This plate closes one unit of a 19-inch rack and carries 24 fibre adapters and a rear cable frame; 4,000 are needed a year, for indoor use. From the middle of its front face, M6 rack screws sit at ±232.55 mm across and ±15.875 mm up, and the adapters stand upright in a row at 17 mm pitch, each needing an opening 9.5 to 9.8 mm wide and 13.0 to 13.3 mm high and two M2 thread-forming screws 9 mm above and below its centre, in at most 1.7 mm thickness, all after finishing. Two steel arms, outer faces at ±220 mm, join its back with tabs 16 mm wide and 37.8 mm high; they are 39.8 mm high up to 10.5 mm behind the front face and 43.6 mm beyond, and bring in 50 N of cable load from about 134 mm behind, while any adapter may be pulled with 40 N.

The thickness limit and the forming screws point to 1.5 mm DC01 steel: 1.66 mm with powder on both faces, and 3.75 thread pitches in a 1.8 mm hole. Steel also lets the arms be spot-welded on before coating.

A flat plate with 24 openings would bend far too much under 40 N at mid-width, so the top and bottom edges fold back 10 mm. That stops 0.5 mm short of the arms' full-height part, and the 40.6 mm between the folds passes the 39.8 mm arm with 0.4 mm on each side. The folds end at 440 mm, flush with the arms, and reliefs 1.5 mm wide part them from the flat ears.

Turret punching suits the repeated holes. Openings are punched 9.7 x 13.3 mm, so that 80 µm of powder brings them to about 9.54 x 13.14 mm. The rack slots are 10 x 6.6 mm, which gives the M6 screws sideways play.

The part in FreeCAD (millimetres):

```python
"""Front plate. Origin in the middle of the front face."""

import FreeCAD as App
import Part
from FreeCAD import Vector

WIDTH = 482.6
HEIGHT = 43.6
SHEET, BEND_R, CORNER_R = 1.5, 1, 1
FRAME = 440  # over the folds and arms; passes the 450 between rack posts
FOLD = 10  # depth of the top and bottom folds, from the front face
RELIEF_W, RELIEF_DEPTH = 1.5, 3.3  # where a fold meets an ear
RACK_X, RACK_Z = 465.1, 31.75  # IEC 60297 rack holes, 1U
SLOT_L, SLOT_W, SLOT_R = 10, 6.6, 2.5  # for M6 rack screws
COUNT, PITCH = 24, 17
WINDOW_W, WINDOW_H, WINDOW_R = 9.7, 13.3, 0.3  # SC simplex cut-out, 9.5 x 13.1 once coated
PILOT_HOLE = 1.8  # DIN 7500-2 for M2 in steel: the flange screws form their own thread in it, through the coat
SCREW_PITCH = 18


def bent_block(front, height, radius):
    """Block from y = front to the end of the folds, its long front edges rounded."""
    box = Part.makeBox(FRAME, FOLD - front, height, Vector(-FRAME / 2, front, -height / 2))
    edges = [e for e in box.Edges if e.BoundBox.XLength > FRAME / 2 and e.CenterOfMass.y < FOLD / 2]
    return box.makeFillet(radius, edges)


def rounded_plate(width, height, radius, x=0, z=0):
    """Plate of sheet thickness centred on x, z, its corners rounded."""
    box = Part.makeBox(width, SHEET, height, Vector(x - width / 2, 0, z - height / 2))
    edges = [e for e in box.Edges if e.BoundBox.YLength > SHEET / 2]
    return box.makeFillet(radius, edges)


def relief(side, end):
    """Round-ended notch; side and end are the signs of x and z."""
    r = RELIEF_W / 2
    x1 = side * FRAME / 2
    x2 = side * (FRAME / 2 + r)
    x3 = side * (FRAME / 2 + RELIEF_W)
    z1 = end * (HEIGHT / 2 - RELIEF_DEPTH)
    z2 = end * (HEIGHT / 2 - RELIEF_DEPTH + r)
    z3 = end * (HEIGHT / 2 + RELIEF_DEPTH)
    a, b = Vector(x1, 0, z3), Vector(x1, 0, z2)
    c, d = Vector(x3, 0, z2), Vector(x3, 0, z3)
    wire = Part.Wire([
        Part.LineSegment(a, b).toShape(),
        Part.Arc(b, Vector(x2, 0, z1), c).toShape(),
        Part.LineSegment(c, d).toShape(),
        Part.LineSegment(d, a).toShape(),
    ])
    return Part.Face(wire).extrude(Vector(0, SHEET, 0))


# channel between the ears
inside = bent_block(SHEET, HEIGHT - 2 * SHEET, BEND_R)
channel = bent_block(0, HEIGHT, BEND_R + SHEET).cut(inside)

# ears
ears = rounded_plate(WIDTH, HEIGHT, CORNER_R).cut(
    Part.makeBox(FRAME, SHEET, HEIGHT, Vector(-FRAME / 2, 0, -HEIGHT / 2))
)

columns = [(i - (COUNT - 1) / 2) * PITCH for i in range(COUNT)]

reliefs = [relief(side, end) for side in (-1, 1) for end in (-1, 1)]
rack_slots = [
    rounded_plate(SLOT_L, SLOT_W, SLOT_R, x, z)
    for x in (-RACK_X / 2, RACK_X / 2)
    for z in (-RACK_Z / 2, RACK_Z / 2)
]
windows = [rounded_plate(WINDOW_W, WINDOW_H, WINDOW_R, x) for x in columns]
pilot_holes = [
    Part.makeCylinder(PILOT_HOLE / 2, SHEET, Vector(x, 0, z), Vector(0, 1, 0))
    for x in columns
    for z in (-SCREW_PITCH / 2, SCREW_PITCH / 2)
]

result = channel.fuse(ears).removeSplitter()
result = result.cut(reliefs + rack_slots + windows + pilot_holes).removeSplitter()
Part.show(result)
```
